Please design a linking gear for the wrist of a heavy robot. It sits between a 43-tooth gear, 160.5 mm from its axis, and a 27-tooth gear on the opposite side, 136.5 mm away. Both are module 3, 20° pressure angle, with 20 mm faces.

It is pressed on a shaft of 30.04 diameter, against a collar 36 across. The faces of all three gears must line up, starting at that collar. The cover over it leaves 4 mm beyond the gears' far faces, and a pocket 206 across round this gear's axis.

At peak each mesh carries 2,360 N, and the load reverses whenever the wrist does. The gear turns at up to about 260 rpm in grease, and must not need replacing during the robot's life. One robot takes one; we build 150 a year.

Both centre distances give the same count: 3 × (43 + 64) / 2 = 160.5 and 3 × (27 + 64) / 2 = 136.5. So it has 64 teeth and is 198 over the tips, which leaves 4 all round in the pocket.

An idler's teeth are pushed on one flank by the driver and on the other by the driven gear, so they bend both ways in every turn. The load is 2,360 / (20 × 3) = 39 N/mm² before the tooth-form factor, and about 90 with it. Case-hardened 16MnCr5 stands that and resists wear. The teeth are hobbed first; the bore is ground after hardening, to take out distortion.

The body is a plain ring, 20 wide, with no hub, web or keyway. No torque goes to the shaft, so a press fit of 0.04 is enough, and the flat faces let it seat squarely on the collar. A thinned web would save some of its roughly 4.4 kg, at the price of more turning; I've kept it solid.

CAD program (build123d, mm):

```python
"""Large idler. z runs outward from the wrist's middle; the gear stands on the shaft's collar at z = 148."""

import math
from typing import NamedTuple
from build123d import *

NEAR, FAR = SIDES = (-1, 1)
SLIP = 0.02  # off the radius of a spigot or pin that slides in
THREAD_PITCH = {3: 0.5, 4: 0.7, 5: 0.8, 6: 1, 8: 1.25, 10: 1.5, 12: 1.75, 16: 2, 20: 2.5}
TAP_DRILL = {3: 2.5, 4: 3.3, 5: 4.2, 6: 5, 8: 6.8, 10: 8.5, 12: 10.2, 16: 14, 20: 17.5}
CLEARANCE = {3: 3.4, 4: 4.5, 5: 5.5, 6: 6.6, 8: 9, 10: 11, 12: 13.5, 16: 17.5, 20: 22}
COUNTERBORE = {6: 11, 8: 15, 10: 18, 12: 20, 16: 26, 20: 33}
COUNTERSINK = 2.24  # ISO 10642 head, times the thread
DRILL_POINT = 140
BACKLASH = 0.12  # off each gear's tooth thickness


class Gear(NamedTuple):
    module: float
    teeth: int

    @property
    def pitch_r(self):
        return self.module * self.teeth / 2

    @property
    def tip_r(self):
        return self.pitch_r + self.module


def polar(r, angle):
    return r * math.cos(math.radians(angle)), r * math.sin(math.radians(angle))


def level(z, x=0, y=0, way=1):
    """A face that looks up, or down."""
    return Plane((x, y, z), (1, 0, 0), (0, 0, way))


SPLINES = 6
SPLINE_D = 30
SPLINE_W = 6
TRAIN = {NEAR: [Gear(3, z) for z in (43, 64, 27, 32)], FAR: [Gear(3, z) for z in (32, 53, 32)]}  # from the wrist centre back
TRAIN_Y = 148
TRAIN_FACE = 20
IDLER_SEAT_R = 15


def chamfered(profile):
    """A corner (r, z, c) becomes the two ends of its chamfer."""
    points = []
    for before, corner, after in zip(profile[-1:] + profile[:-1], profile, profile[1:] + profile[:1]):
        here = Vector(corner[:2])
        ends = [here + (Vector(p[:2]) - here).normalized() * corner[2] for p in (before, after)] if len(corner) > 2 else [here]
        points += [(p.X, p.Y) for p in ends]
    return points


def spin(profile, on=Plane.XY, mode=Mode.ADD, rounds=()):
    """Revolves a half section (r, z) about the plane's z; rounds: (number of a corner, radius)."""
    points = [on.from_local_coords((r, 0, z)) for r, z in chamfered(profile)]
    section = Face(Wire.make_polygon(points))
    for k, radius in rounds:
        section = section.fillet_2d(radius, [section.vertices().sort_by_distance(points[k])[0]])
    return revolve(section, Axis(on.origin, on.z_dir), mode=mode)


def drilled_depth(holes):
    """How deep the drill's full diameter goes."""
    return holes.depth + {"tapped": 2 * THREAD_PITCH.get(holes.size, 0), "reamed": 2}.get(holes.kind, 0)


def drill_size(holes):
    if holes.kind in ("drilled", "reamed"):
        return holes.size - 0.2 * (holes.kind == "reamed")
    return (TAP_DRILL if holes.kind == "tapped" else CLEARANCE)[holes.size]


def cut_holes(*patterns, point=DRILL_POINT):
    """Threads are plain, at their major diameter."""
    for holes in patterns:
        r, end = drill_size(holes) / 2, drilled_depth(holes)
        if holes.kind == "counterbored":
            mouth = [(COUNTERBORE[holes.size] / 2, 0), (COUNTERBORE[holes.size] / 2, -holes.head), (r, -holes.head)]
        elif holes.kind == "countersunk":
            mouth = [(COUNTERSINK * holes.size / 2, 0), (r, r - COUNTERSINK * holes.size / 2)]
        elif holes.kind == "drilled":
            mouth = [(r, 0)]
        else:
            mouth = [(holes.size / 2, 0), (holes.size / 2, -holes.depth), (r, -holes.depth)]
        if holes.edge:
            mouth[:1] = [(mouth[0][0] + holes.edge, 0), (mouth[0][0], -holes.edge)]
        profile = [(0, 1), (mouth[0][0], 1), *mouth, (r, -end), (0, -end - r / math.tan(math.radians(point / 2)))]
        form = Solid.revolve(Face(Wire.make_polygon([(a, 0, b) for a, b in profile])), 360, Axis.Z)
        with Locations(*seats(holes)):
            add(form, mode=Mode.SUBTRACT)


def seats(holes, rise=0):
    """Where a pattern's screws stand, so far above its face."""
    return [holes.face.location * Pos(x, y, rise) for x, y in holes.points]


def gear_outline(gear):
    """Involute teeth, 20 degrees; the first stands on +x."""
    pressure, root_r = math.radians(20), gear.pitch_r - 1.25 * gear.module
    base_r = gear.pitch_r * math.cos(pressure)

    def half_angle(r):
        roll = math.acos(min(base_r / r, 1))
        return math.degrees((math.pi * gear.module / 2 - BACKLASH) / (2 * gear.pitch_r) + math.tan(pressure) - pressure - math.tan(roll) + roll)

    start_r, step = max(base_r, root_r + 0.3 * gear.module), 360 / gear.teeth
    radii = [start_r + (gear.tip_r - start_r) * t for t in (0, 0.2, 0.45, 0.7, 1)]
    foot = half_angle(start_r) + math.degrees(0.2 * gear.module / root_r)
    edges = []
    for k in range(gear.teeth):
        rising, falling = ([Vector(polar(r, k * step + s * half_angle(r))) for r in radii] for s in SIDES)
        root = [Vector(polar(root_r, k * step + a)) for a in (-foot, foot, step / 2, step - foot)]
        edges += [Edge.make_line(root[0], rising[0]), Edge.make_spline(rising), Edge.make_three_point_arc(rising[-1], polar(gear.tip_r, k * step), falling[-1])]
        edges += [Edge.make_spline(falling[::-1]), Edge.make_line(falling[0], root[1]), Edge.make_three_point_arc(*root[1:])]
    return Face(Wire(edges))


def cut_teeth(gear, z0, z1):
    gaps = Face(Wire.make_circle(gear.tip_r + 1), [gear_outline(gear).outer_wire()])
    extrude(level(z0 - 1) * gaps, z1 - z0 + 2, dir=(0, 0, 1), mode=Mode.SUBTRACT)


def hub_keyway(key, bore_d, z0, z1, turn=0):
    with Locations(Pos(0, 0, z0) * Rot(0, 0, turn)):
        Box(bore_d / 2 + key.proud, key.width, z1 - z0, align=(Align.MIN, Align.CENTER, Align.MIN), mode=Mode.SUBTRACT)


def splines(z0, z1, play=0, mode=Mode.ADD):
    """The straight-sided teeth of a spline shaft, or their ways in a hub."""
    with BuildSketch(level(z0), mode=Mode.PRIVATE) as section:
        with PolarLocations(0, SPLINES):
            Rectangle(SPLINE_D, SPLINE_W + play, align=(Align.MIN, Align.CENTER))
        Circle(SPLINE_D / 2 + 4 * play, mode=Mode.INTERSECT)
    extrude(section.sketch, z1 - z0, dir=(0, 0, 1), mode=mode)


def ring(inner_r, outer_r, z0, z1, edge=0.5):
    return [(inner_r, z0, edge), (outer_r, z0, edge), (outer_r, z1, edge), (inner_r, z1, edge)]


class Toothed(NamedTuple):
    """A turned blank and what is cut in it."""

    gear: Gear
    span: tuple
    profile: list
    holes: list = []
    keyway: tuple = ()  # key, bore, from, to
    spline: tuple = ()  # from, to


TRAIN_SPAN = TRAIN_Y, TRAIN_Y + TRAIN_FACE


def idler(gear):
    return Toothed(gear, TRAIN_SPAN, ring(IDLER_SEAT_R, gear.tip_r, *TRAIN_SPAN))


LARGE_IDLER = idler(TRAIN[NEAR][1])
plan = LARGE_IDLER

with BuildPart() as piece:
    spin(plan.profile)
    cut_teeth(plan.gear, *plan.span)
    if plan.keyway:
        hub_keyway(*plan.keyway)
    if plan.spline:
        splines(*plan.spline, SLIP, Mode.SUBTRACT)
    cut_holes(*plan.holes)

result = piece.part
```
